An outdoor circuit breaker stands on a pole's cross-arm by the two end walls of its steel box. This is the right-hand wall. Heights count from the cross-arm, widths from the middle.

- It closes a shell of 3 mm mild steel: sides 100 mm out, roof at 215 mm. Between 75 and 61 mm the sides flare to 110 mm; they end at 35 mm.
- Two M12 bolts hold it down, 80 mm either side of the middle and 23 mm beyond the shell's end.
- Three wires pull 500 N each, 735 mm up. Half of that lifts one bolt here with 3 × 500 × 0.735 / 2 / 0.16 = 3.4 kN.
- Overcurrent settings inside, centred at 126 mm, must be reachable between their board's four studs (80 × 110 mm).
- A gasketed lid covers them, with M4 screws 77 mm above and below that centre.
- A handle's hinge tubes outside and a cover rim inside are welded on. The rim lies from 41 to 47 mm, and its weld runs along its top, away from the cover.
- Rain, −40 to +40 °C, IP54; 600 a year.

The plate has to close the box, carry it and give access to the settings. One 4 mm sheet of S235 does all three. It is laser-cut and folded once, as 600 a year would not pay for a press tool.

The foot is folded out of the wall itself, so no weld lies between bolt and wall. The bolts stand 19 mm from the outer face. A 24 mm washer then ends 7 mm from that face: clear of the 4 mm bend radius, yet near enough for a short lever. How the foot bears the 3.4 kN is to be tested. The slots are 23 × 13 mm and give an M12 bolt 5.5 mm either way across the arm.

The edge follows the shell and stands 2 mm proud of its sides and roof, which leaves a ledge for the weld. The window, 46 × 90 mm, fits between the board's studs. The lid's M4 threads are cut straight into the plate, where 4 mm gives more than five turns. The lower one, at 49 mm, leaves no room for the rim's weld, though: its edge lies at 47 mm, level with the rim's top. So the weld stops 10 mm either side of that thread, and the gap is filled with sealant after painting. A greased screw in the thread meanwhile keeps the sealant out of it.

CAD program (build123d, mm):

```python
"""Right end plate."""

import math
from build123d import *

BOX_L = 900
BOX_W = 200
BOX_TOP = 215
SKIRT_W, FLARE_TOP, FLARE_LOW = 220, 75, 61
END_T, END_PROUD, FOOT_L = 4, 2, 31
SLOT_L, SLOT_W, SLOT_OUT, SLOT_SPAN = 23, 13, 19, 160
WINDOW_W, WINDOW_H, WINDOW_Z = 46, 90, 126
LID_H = 136
LID_SCREW = LID_H / 2 + 9


def bent_line(points, closed=False):
    """A line through (x, y) or (x, y, corner radius)."""
    spots, edges = [], []
    for k, point in enumerate(points):
        here = Vector(point[:2])
        if len(point) == 2 or not point[2]:
            spots.append((here, None, here))
            continue
        back, ahead = ((Vector(points[(k + s) % len(points)][:2]) - here).normalized() for s in (-1, 1))
        half = math.radians(back.get_angle(ahead)) / 2
        reach = point[2] / math.tan(half)
        spots.append((here + back * reach, here + (back + ahead).normalized() * (point[2] / math.sin(half) - point[2]), here + ahead * reach))
    for k, (start, middle, end) in enumerate(spots):
        if middle is not None:
            edges.append(Edge.make_three_point_arc(start, middle, end))
        following = spots[(k + 1) % len(spots)][0]
        if (closed or k + 1 < len(spots)) and (following - end).length > 1e-6:
            edges.append(Edge.make_line(end, following))
    return Wire(edges)


def facing_up(wire):
    face = Face(wire)
    return face if face.normal_at().Z > 0 else -face


def outline(*points):
    return facing_up(bent_line(points, closed=True))


def folded(points, thickness, radius):
    """The section of a bent sheet about its middle line, with that inside radius."""
    spots, sides = [Vector(p) for p in points], ([], [])
    ways = [(b - a).normalized() for a, b in zip(spots, spots[1:])]
    for k, spot in enumerate(spots):
        before, after = ways[max(k - 1, 0)], ways[min(k, len(ways) - 1)]
        across = Vector(0, 0, 1).cross(before + after) * (thickness / 2 / (1 + before.dot(after)))
        turn = before.cross(after).Z
        for side, sign in zip(sides, (1, -1)):
            point = spot + across * sign
            side.append((point.X, point.Y, 0 if abs(turn) < 1e-9 else radius + thickness * (turn * sign < 0)))
    return outline(*sides[0], *sides[1][::-1])


def drill(places, diameter, depth=None, plane=Plane.XY):
    """Holes square to a plane, through the piece or as deep as that to either side."""
    with Locations(*[plane.location * Pos(*place) for place in places]):
        Cylinder(diameter / 2, 2 * (depth or BOX_L), mode=Mode.SUBTRACT)


def make_left_end_plate():
    upper, lower, top = BOX_W / 2 + END_PROUD, SKIRT_W / 2 + END_PROUD, BOX_TOP + END_PROUD
    half = [(lower, 0), (lower, FLARE_LOW + 1, 6), (upper, FLARE_TOP + 1, 4), (upper, top, 8)]
    with BuildPart() as plate:
        extrude(Plane.XZ * folded([(-END_T / 2, top), (-END_T / 2, END_T / 2), (FOOT_L, END_T / 2)], END_T, END_T), lower, both=True)
        extrude(Plane.YZ * outline(*half, *[(-p[0], *p[1:]) for p in half[::-1]]), FOOT_L, both=True, mode=Mode.INTERSECT)
        fillet(plate.edges().filter_by(Axis.Z).group_by(Axis.X)[-1], 8)
        with BuildSketch():
            with Locations((SLOT_OUT, -SLOT_SPAN / 2), (SLOT_OUT, SLOT_SPAN / 2)):
                SlotOverall(SLOT_L, SLOT_W, rotation=90)  # for the M12 bolts of the pole's cross-arm
        extrude(amount=END_T, mode=Mode.SUBTRACT)
    return plate.part


with BuildPart() as plate:
    add(make_left_end_plate())
    with BuildSketch(Plane.YZ):
        with Locations((0, WINDOW_Z)):
            RectangleRounded(WINDOW_W, WINDOW_H, 5)  # to the overcurrent settings
    extrude(amount=-END_T, mode=Mode.SUBTRACT)
    drill([(0, WINDOW_Z - LID_SCREW), (0, WINDOW_Z + LID_SCREW)], 4, END_T, Plane.YZ)  # M4; the rim's weld stops 10 mm either side of the lower one

result = plate.part
```
